Two gripper fingers must open and close as mirror images, driven by one servo. Each finger carries one of these parts, so 50 are needed a year. The fingers' pivots are 36 mm apart, and an 18-tooth pinion of module 1 and 20° pressure angle sits 27 mm from one of them. The part is pressed on a 10 mm bush together with its finger, in the 6.5 mm between the palm's floor and the finger's underside. An M3 screw from the finger comes down 13 mm from the pivot. The driven finger's part receives 4.5 N m and passes half of it on to its twin. Each finger swings 30°, outdoors and with little grease.

The centre distances fix the teeth. Two equal gears 36 mm apart at module 1 have 36 teeth each, and 18 + 36 teeth give the pinion's 27 mm.

At the pinion the tooth force is 4.5 / 0.018 = 250 N. On a 6 mm face that is about 250 / (6 × 1 × 0.38) = 110 MPa at the tooth's root. Acetal would break, while C45 steel has a good margin and stands dry running better than aluminium. Black zinc plating keeps off rust; where the teeth rub it away, only the grease does. The 6 mm width leaves 0.5 mm above the palm's floor.

The blank is turned and reamed to 10 mm for the bush, then hobbed. An M3 thread 13 mm from the centre ties the gear to its finger and carries 2.25 / 0.013 = 173 N. It leaves 2.2 mm of metal below the teeth.

That hole sits a quarter of a tooth pitch, 2.5°, off a tooth's centre. Two identical gears on mirrored fingers then mesh, and one part serves both sides.

The part in build123d (millimetres):

```python
"""Finger gear. An M3 screw ties it to its finger.
The origin is on the pivot's axis, 10.5 above the palm's floor; the finger lies on the gear's top face, at Z = -4."""

import math
from build123d import *

MODULE = 1
GEAR_TEETH = 36
GEAR_Z = (-10, -4)
BUSH_D = 10
LINK_RADIUS = 13
PITCH = {2: 0.4, 2.5: 0.45, 3: 0.5, 4: 0.7, 5: 0.8, 6: 1, 8: 1.25, 10: 1, 12: 1.75, 16: 1.5}
X, Y, Z = Vector(1, 0, 0), Vector(0, 1, 0), Vector(0, 0, 1)


def polar(radius, degrees, about=(0, 0)):
    return about[0] + radius * math.cos(math.radians(degrees)), about[1] + radius * math.sin(math.radians(degrees))


def outline(*corners):
    """A face through corners (u, v) or (u, v, radius)."""
    points, runs = [Vector(c[0], c[1]) for c in corners], []
    for k, corner in enumerate(corners):
        here = points[k]
        back, on = (points[k - 1] - here).normalized(), (points[(k + 1) % len(points)] - here).normalized()
        radius, half = corner[2] if len(corner) > 2 else 0, math.radians(back.get_angle(on)) / 2
        middle = here + (back + on).normalized() * (radius / math.sin(half) - radius) if radius else None
        runs.append((here + back * radius / math.tan(half), middle, here + on * radius / math.tan(half)))
    return joined(runs)


def joined(arcs):
    """A face from arcs (start, middle, end), with a line from each to the next."""
    edges = []
    for (start, middle, end), following in zip(arcs, arcs[1:] + arcs[:1]):
        if middle is not None:
            edges.append(Edge.make_three_point_arc(start, middle, end))
        if (following[0] - end).length > 1e-6:
            edges.append(Edge.make_line(end, following[0]))
    return Face(Wire(edges))


def gear_outline(teeth):
    """Involute teeth of 20 degrees, each 0.08 thinner than half the pitch, so that a pair has 0.16 of backlash; one stands on +u."""
    pitch_r, pressure = MODULE * teeth / 2, math.radians(20)
    base, root, tip = pitch_r * math.cos(pressure), pitch_r - 1.25 * MODULE, pitch_r + MODULE

    def half(radius):
        angle = math.acos(min(base / radius, 1))
        return math.degrees((math.pi * MODULE / 2 - 0.08) / (2 * pitch_r) + math.tan(pressure) - pressure - math.tan(angle) + angle)

    low = max(base, root)
    return joined([tuple(Vector(polar(r, 360 * k / teeth + way * half(r))) if r else None for r in radii) for k in range(teeth)
                   for way, radii in ((-1, (root, 0, root)), (-1, (low, (low + tip) / 2, tip)), (1, (tip, (low + tip) / 2, low)), (1, (root, 0, root)))])


def facing(way, *points):
    return [Location(Plane(Vector(point), z_dir=way)) for point in points]


def on_z(z, points, way=1):
    return facing(Z * way, *((u, v, z) for u, v in points))


ORIGIN = [(0, 0)]


def prism(faces, start, end, axis="z", mode=Mode.ADD):
    """Extrudes outlines from start to end along an axis; they are drawn in (y, z), (x, z) or (x, y)."""
    plane, way = {"x": (Plane.YZ, X), "y": (Plane.XZ, Y), "z": (Plane.XY, Z)}[axis]
    for face in faces if isinstance(faces, list) else [faces]:
        extrude(Pos(way * start) * (plane * face), amount=abs(end - start), dir=way if end > start else -way, mode=mode)


def bored(places, *steps):
    """Cuts a round hole at each place; its section is (diameter, depth)."""
    section = outline((0, -steps[0][1]), *((d / 2, -depth) for d, depth in steps), (0, -steps[-1][1]))
    with Locations(*places):
        add(Solid.revolve(Plane.XZ * section, 360, Axis.Z), mode=Mode.SUBTRACT)


def hole(places, d, depth):
    bored(places, (d, 0), (d, depth))


def tapped(places, thread, depth, through=False):
    core = thread - PITCH[thread]
    bored(places, (thread, 0), (thread, depth), *(() if through else ((core, depth), (core, depth + 2 * PITCH[thread]))))


GEAR_PHASE = 90 / GEAR_TEETH  # a quarter pitch, so that like gears mesh

with BuildPart() as gear:
    prism(gear_outline(GEAR_TEETH), *GEAR_Z)
    hole(on_z(GEAR_Z[1], ORIGIN), BUSH_D, 6)
    tapped(on_z(GEAR_Z[1], [polar(LINK_RADIUS, -GEAR_PHASE)]), 3, 6, through=True)

result = gear.part
```
